This is the floor of the robot's conveyor head, and all of the head hangs on it. The origin is the centre of the column's top; x runs along the belt.
- Column: M8 threads at (±85, ±92.5), 4 mm dowels at (0, ±94), cables rising at (-45, 0) through a 40 mm grommet.
- Side plates: inner faces at y = ±229, M5 screws 18 mm up at x = -200, -70, 35 and 200.
- End guards: inner faces at x = ±249.5, M3 screws 55 mm up at y = 0 and ±182.
- A 42 mm motor crosses the rear side at x = 88, its axis 31 mm up.
- Electronics, 100 x 200 mm, enter from below at x = -167, on a lid that four M4 screws hold under the floor at x = -212 and -122, y = ±120.
- Controls at y = -190: 12, 22 and 12 mm, at x = 135, 172 and 209.

It carries a 20 kg parcel and a 250 N push down at y = ±248. 500 a year.

One sheet with four upturned edges gives every neighbour a face, so I laser-cut and bend it from 3 mm 5052, which bends well. The ends rise 62 mm to reach the guards' screws; the sides need only 28 mm. Clinch nuts in the edges give thin sheet proper threads.

The rear side has a 56 mm notch for the motor. A hatch of 110 x 220 mm passes the electronics, and the control holes are cut in the same operation.

The push is the hard case. From the column's face at y = 100 the lever is 148 mm, so 37 N m bends a section of (499 - 110) x 3² / 6 = 584 mm³. That averages 63 N/mm². The load gathers at the column's corners, however, and with the parcel aboard I expect the skin there to come close to yield. This has to be tested; thicker sheet is the remedy.

The part in FreeCAD (millimetres):

```python
"""Head tray."""

import math
import FreeCAD as App
import Part
from FreeCAD import Vector

DOWEL_HOLE = 4.1
SHEET_T = 1.5
SWITCH_HOLE = 22.3
COLUMN_W = 185
COLUMN_D = 200
COLUMN_TOP = 890
COLUMN_WALL = 3
SCREW_PORT_R = 7.5
CABLE_HOLE = 40
CABLE_X = -45
COLUMN_SCREWS = [(sx * (COLUMN_W / 2 - SCREW_PORT_R), sy * (COLUMN_D / 2 - SCREW_PORT_R)) for sx in (1, -1) for sy in (1, -1)]
COLUMN_PINS = [(0, s * (COLUMN_D / 2 - COLUMN_WALL - 3)) for s in (1, -1)]
HEAD_L = 510
CHEEK_Y = 229
PANEL_SCREWS = [(y, 945) for y in (-182, 0, 182)]
TRAY_T = 3
TRAY_SIDE_TOP = 918
TRAY_END_TOP = 952
TRAY_SIDE_X = 235
NIP_T = 4
TRAY_L, TRAY_END_Y, MOTOR_NOTCH = HEAD_L - 2 * (SHEET_T + NIP_T), CHEEK_Y - 3 * TRAY_T, 56
PLATE_SCREWS = [(x, 908) for x in (-200, -70, 35, 200)]
HATCH_X = -167
HATCH = (110, 220)
LID_SCREWS = [(HATCH_X + x, y) for x in (45, -45) for y in (120, -120)]
CONTROLS, CONTROLS_Y = {"reset": (135, 12.3), "release": (172, SWITCH_HOLE), "hand pack": (209, 12.3)}, -190
BELT_TOP = 1000
BELT_T = 2
ROLLER_D = 50
ROLLER_X = 220
ROLLER_Z = BELT_TOP - BELT_T - ROLLER_D / 2
BELT_MOTOR_Z = 921
PULLEY_CENTRES = 142.18  # motor to drive roller, for a timing belt 375 long
BELT_SLOPE = math.degrees(math.asin((ROLLER_Z - BELT_MOTOR_Z) / PULLEY_CENTRES))
BELT_MOTOR_X = ROLLER_X - PULLEY_CENTRES * math.cos(math.radians(BELT_SLOPE))
CLEAR = {3: 3.4, 4: 4.5, 5: 5.5, 6: 6.6, 8: 9}
CLINCH = {3: (4.2, 6.3, 1.5), 4: (5.4, 7.9, 2), 5: (6.4, 8.7, 2)}  # shank, body, height
UP = Vector(0, 0, 1)
RIGHT = Vector(1, 0, 0)
FRONT = Vector(0, 1, 0)


def block(width, length, bottom, top, r):
    """Block centred on the z axis, its two bottom edges along y rounded."""
    box = Part.makeBox(width, length, top - bottom, Vector(-width / 2, -length / 2, bottom))
    edges = [e for e in box.Edges if abs(e.CenterOfMass.z - bottom) < 0.01 and abs(e.CenterOfMass.y) < 0.01]
    return box.makeFillet(r, edges)


def folded(width, length, height, t):
    """Channel along y of sheet t thick, bent with an inner radius of t."""
    return block(width, length, 0, height, 2 * t).cut(block(width - 2 * t, length, t, height, t))


def tray_openings():
    openings = []
    for points, d in ((COLUMN_SCREWS, CLEAR[8]), (COLUMN_PINS, DOWEL_HOLE + 0.1), ([(CABLE_X, 0)], CABLE_HOLE), (LID_SCREWS, CLINCH[4][0])):
        for x, y in points:
            openings.append(Part.makeCylinder(d / 2, TRAY_T, Vector(x, y, 0), UP))
    for x, d in CONTROLS.values():
        openings.append(Part.makeCylinder(d / 2, TRAY_T, Vector(x, CONTROLS_Y, 0), UP))
    hatch = Part.makeBox(HATCH[0], HATCH[1], TRAY_T, Vector(HATCH_X - HATCH[0] / 2, -HATCH[1] / 2, 0))
    corners = [e for e in hatch.Edges if abs(e.CenterOfMass.z - TRAY_T / 2) < 0.01]
    openings.append(hatch.makeFillet(8, corners))
    return openings


side, end = TRAY_SIDE_TOP - COLUMN_TOP, TRAY_END_TOP - COLUMN_TOP
ends = folded(TRAY_L, 2 * TRAY_END_Y, end, TRAY_T)
sides = folded(2 * CHEEK_Y, 2 * TRAY_SIDE_X, side, TRAY_T).rotated(Vector(0, 0, 0), UP, 90)
tray = ends.fuse(sides).removeSplitter()

# the belt motor passes here
notch_w = 2 * (CHEEK_Y - TRAY_END_Y)
notch = Part.makeBox(MOTOR_NOTCH, notch_w, 3 * side, Vector(BELT_MOTOR_X - MOTOR_NOTCH / 2, -CHEEK_Y - notch_w / 2, -1.5 * side))

cuts = [notch] + tray_openings()
for x, z in PLATE_SCREWS:
    cuts.append(Part.makeCylinder(CLINCH[5][0] / 2, HEAD_L, Vector(x, -HEAD_L / 2, z - COLUMN_TOP), FRONT))
for y, z in PANEL_SCREWS:
    cuts.append(Part.makeCylinder(CLINCH[3][0] / 2, HEAD_L, Vector(-HEAD_L / 2, y, z - COLUMN_TOP), RIGHT))

result = tray.cut(cuts).removeSplitter()
Part.show(result)
```
